We need the folding pull handle of a stair trolley, 50,000 a year. Take the pivot axis as datum.

It swings on two 5 mm rivets between the frame's uprights, whose inner faces are 148 mm either side of the middle. Upright, it must come to rest against the back of the frame's top corners. The frame is 16 mm tube in one plane through the pivots, its top bar is centred 68 mm up, and its corners have a 48 mm centre-line radius. To fold, the handle falls down behind.

An 8 mm latch rod crosses it 74 mm up and 16 mm behind the pivots, and a 4.5 mm bag wire crosses 230 mm up. Both are pushed in from the right and must end hidden inside the left side. The top of the grip must lie between 320 and 570 mm up, and the hand holds it through a foam sleeve.

The worst pull is 65 N backward at the grip, held at the latch rod. Expect rain and knocks.

One bent tube does this: an arch with two legs, in 16 by 1 mm S355, powder coated. The legs' centres are 139 mm from the middle at the pivots, which leaves 1 mm each side for a washer.

To rest on the back of the frame, the legs must sit one tube diameter behind it. From the pivots they lean back 20° and straighten at a knee 44 mm up, 16.1 mm behind the frame's plane. Above that they lean in by about 3° and run smoothly into an arch of 125 mm radius, whose top is 416 mm up.

At the latch rod each leg sees 65 × 342/2 = 11,100 N mm, or 67 MPa on 166 mm³. The cross holes lie in the side walls, near the neutral axis, so they weaken it little. Rod and wire holes pass both walls of the right leg but only the inner wall of the left, which hides the ends.

The model, in FreeCAD:

```python
"""Handle."""

import FreeCAD as App
import Part
from FreeCAD import Vector
from math import acos, atan2, cos, hypot, radians, sin, tan

PLAY = 0.2  # in rivet holes and plain bearings
TUBE_D, BEND_R = 16, 48
TUBE_WALL = 1
TUBE_R, TUBE_BORE = TUBE_D / 2, TUBE_D - 2 * TUBE_WALL
TAIL = 10  # tube beyond a rivet
RIVET_D = 5
RIVET_HOLE = RIVET_D + PLAY
M5_T = 1
UPRIGHT_X = 156
FRAME_TOP = 544
HANDLE_PIVOT = 476
LEG_X = UPRIGHT_X - TUBE_D - M5_T
CRANK, SET_BACK = 20, TUBE_D + PLAY / 2  # the legs pass behind the frame's corners, which stop them
KNEE_Z = SET_BACK / tan(radians(CRANK))
ARCH_R, ARCH_Z = 125, 291
SPLAY = atan2(KNEE_Z - ARCH_Z, LEG_X) + acos(ARCH_R / hypot(LEG_X, KNEE_Z - ARCH_Z))
WIRE_D, WIRE_Z = 4.5, 230
ROD_D = 8  # latch rod
LATCH_WALL = 4.5
KNUCKLE_R = 6.5
HOOK_R = TUBE_R + PLAY
ROD_RISE = HOOK_R + LATCH_WALL - KNUCKLE_R
ROD_Z = FRAME_TOP - HANDLE_PIVOT + ROD_RISE


def tube(path, outside=TUBE_D, bore=TUBE_BORE):
    first = path.Edges[0]
    start = first.valueAt(first.FirstParameter)
    normal = first.tangentAt(first.FirstParameter)

    def sweep(d):
        profile = Part.Wire(Part.Circle(start, normal, d / 2).toShape())
        return path.makePipeShell([profile], True, False)

    return sweep(outside).cut(sweep(bore))


def leg_x(z):
    """Half the handle's width at a height, between tube centres."""
    return LEG_X - (z - KNEE_Z) * tan(SPLAY)


def handle_path():
    end = Vector(LEG_X, -TAIL * sin(radians(CRANK)), -TAIL * cos(radians(CRANK)))
    knee = Vector(LEG_X, SET_BACK, KNEE_Z)
    top = Vector(ARCH_R * cos(SPLAY), SET_BACK, ARCH_Z + ARCH_R * sin(SPLAY))

    # The bend at the knee
    down, up = (end - knee).normalize(), (top - knee).normalize()
    half = down.getAngle(up) / 2
    bend_start = knee + down * (BEND_R / tan(half))
    bend_mid = knee + (down + up).normalize() * (BEND_R / sin(half) - BEND_R)
    bend_end = knee + up * (BEND_R / tan(half))

    def left(p):
        return Vector(-p.x, p.y, p.z)

    curves = [
        Part.LineSegment(end, bend_start),
        Part.Arc(bend_start, bend_mid, bend_end),
        Part.LineSegment(bend_end, top),
        Part.Arc(top, Vector(0, SET_BACK, ARCH_Z + ARCH_R), left(top)),
        Part.LineSegment(left(top), left(bend_end)),
        Part.Arc(left(bend_end), left(bend_mid), left(bend_start)),
        Part.LineSegment(left(bend_start), left(end)),
    ]
    return Part.Wire([c.toShape() for c in curves])


handle = tube(handle_path())
handle = handle.cut(
    Part.makeCylinder(RIVET_HOLE / 2, 2 * UPRIGHT_X, Vector(-UPRIGHT_X, 0, 0), Vector(1, 0, 0))
)

# Rod and wire are pushed in through the right leg and end inside the left one
for z, d in (ROD_Z, ROD_D), (WIRE_Z, WIRE_D):
    handle = handle.cut(
        Part.makeCylinder(
            (d + PLAY) / 2, 2 * UPRIGHT_X, Vector(-leg_x(z), SET_BACK, z), Vector(1, 0, 0)
        )
    )

result = handle
Part.show(result)
```
